- Job: upright side wall of a small ornamental cart's box. It joins the end boards to the frame and guides a lift-off upper tier.
- Datum: middle of the lower edge, outer face.
- Below: a beech bar 11 wide, flush with the outer face. It has holes for 3 × 12 dowels, half sunk, at ±40, 3 in from that face.
- Ends: two boards 6 thick, leaning outward at 20°. Their outer faces are 69.7 from the middle at the lower edge. They meet this wall end-on and are glued to it.
- Inside: the floor's edge lies 6.4 from the outer face.
- Above: the upper tier's side, 184 long at its foot, rests at height 42.
- Outside: two wire staples, 1.5 wire, legs 11 apart and 4.5 long in the wood, centred at ±54, height 32. Each may be pulled outward with 20 N.
- Heated room, painted. 120 a year.

The end boards offer only end grain, which glues badly, so I let them into housings 2 deep and 6.3 wide. The wall is 6 mm beech, which leaves 4 behind each housing and 0.4 to the floor. Grain runs lengthwise.

Housings and outline are routed in one set-up, inner face up. The board is 148 long at the foot and 182 at the top, 1 short of the tier above at each end. Each end has a hollow of 45 mm radius under a straight nose 11 high, an easy curve for the cutter. About 2.5 mm of wood stays outside the housing at the hollow.

Staple and dowel holes are drilled in a jig. The staple holes are 1.4 for 1.5 wire, so the legs grip, and 4.5 deep, so their floors set the staple's height without breaking through. The dowel holes are 3.1 wide and 6.5 deep, which leaves room for glue under the dowel.

CAD program (CadQuery, mm):

```python
"""Lower side. Origin: middle of the lower edge and of the thickness, so the outer face is at y = -3; z up."""

from math import cos, radians, tan
import cadquery as cq

board = 6
rake = 20
lower_height = 42
lower_foot, lower_top, lower_nose, lower_cove = 74, 91, 11, 45  # half lengths; straight and hollow of the ends
end_x = 85  # outer face of the end boards, at the height of this board's top edge
housing_depth, housing_play = 2, 0.3
stake_x = 54
wire_hole = 1.4  # the legs are pressed home to the holes' floors, which set their height
staple_span, staple_z = 11, 32  # z above the lower edge
staple_sunk = 4.5
dowel_length = 12
dowel_hole = 3.1
dowel_x = 40
hole_spare = 0.5  # under the dowels
tan_rake = tan(radians(rake))
end_run = board / cos(radians(rake))  # an end board's thickness, on the level
end_foot_x = end_x - lower_height * tan_rake
lower_housing = (end_foot_x - end_run / 2, rake, board + housing_play)  # middle at the lower edge, lean, width
dowel_depth = dowel_length / 2 + hole_spare
staple_holes = [x + leg for x in (-stake_x, stake_x) for leg in (-staple_span / 2, staple_span / 2)]


def drilled(d, depth):
    """A blind hole along -z, ending in the drill's point."""
    return (
        cq.Workplane("XZ")
        .polyline([(0, 0), (0, -depth - 0.3 * d), (d / 2, -depth), (d / 2, 0)])
        .close()
        .revolve(360, (0, 0, 0), (0, 1, 0))
        .val()
    )


def side_board(foot, top, height, nose, cove):
    """A side board: longer at the top, with a hollow cut under a straight nose at each end."""
    return (
        cq.Workplane("XZ")
        .moveTo(foot, 0)
        .radiusArc((top, height - nose), cove)
        .lineTo(top, height)
        .lineTo(-top, height)
        .lineTo(-top, height - nose)
        .radiusArc((-foot, 0), cove)
        .close()
        .extrude(board / 2, both=True)
    )


def housings(x, lean, width):
    """The two grooves across a side board that take the end boards."""
    return (
        cq.Sketch()
        .push([(x, 0)])
        .rect(width, 3 * lower_height, angle=-lean)
        .reset()
        .push([(-x, 0)])
        .rect(width, 3 * lower_height, angle=lean)
        .reset()
    )


part = side_board(lower_foot, lower_top, lower_height, lower_nose, lower_cove)

grooves = (
    cq.Workplane("XZ", origin=(0, board / 2, 0))
    .placeSketch(housings(*lower_housing))
    .extrude(housing_depth)
)
part = part.cut(grooves)

staple_hole = drilled(wire_hole, staple_sunk)
part = part.cut(
    cq.Workplane("XZ", origin=(0, -board / 2, 0))
    .pushPoints([(x, staple_z) for x in staple_holes])
    .eachpoint(lambda loc: staple_hole.moved(loc), True)
)

dowel_socket = drilled(dowel_hole, dowel_depth)
part = part.cut(
    cq.Workplane("XY")
    .workplane(invert=True)
    .pushPoints([(-dowel_x, 0), (dowel_x, 0)])
    .eachpoint(lambda loc: dowel_socket.moved(loc), True)
)

result = part
```
